A toy figure's leg swings loosely on a fixed 3 mm hip pin, and something has to stop it sliding inward along that pin. The leg is a 12 mm round with a 3.4 mm hole across it. From its inner side to the hip block there is 4.8 mm along the pin, and the block's face slants 8 degrees to square. The leg needs 0.3 mm of play and moves by 8 or 9 degrees, three times a second, with next to no side load. Use is indoors; quantity is 3,000 a year.

This is a plain ring fixed on the pin, so that the slanted face of the hip block never has to act as a bearing. It is turned from beech dowel, drilled and parted off, which makes such a small piece in one chucking.

The bore is 3.1 mm, a glue fit on the pin, with a lead-in at one end. An outside diameter of 5.5 mm overlaps the leg's 3.4 mm hole by about 1 mm all round and leaves a wall of 1.2 mm.

It is 1.5 mm thick. After 0.3 mm of play, that leaves 3 mm to the hip block, far more than the 0.4 mm by which the slanted face comes nearer at the rim. The lead-in takes 0.3 mm of the bore, so the glued length gives π × 3 × 1.2 = 11 mm² of bond, ample where there is hardly any side load.

The part in OpenSCAD (millimetres):

```openscad
// Washer.

$fn = 96;

PIN_GLUE = 3.1;
LEAD = 0.3;  // lead-in on pins and holes
WASHER_D = 5.5;
WASHER_T = 1.5;  // inside the right hip

d = WASHER_D;
bore = PIN_GLUE;
length = WASHER_T;

rotate_extrude()
    polygon([
        [bore / 2, 0],
        [d / 2 - LEAD, 0],
        [d / 2, LEAD],
        [d / 2, length - LEAD],
        [d / 2 - LEAD, length],
        [bore / 2 + LEAD, length],
        [bore / 2, length - LEAD]
    ]);
```
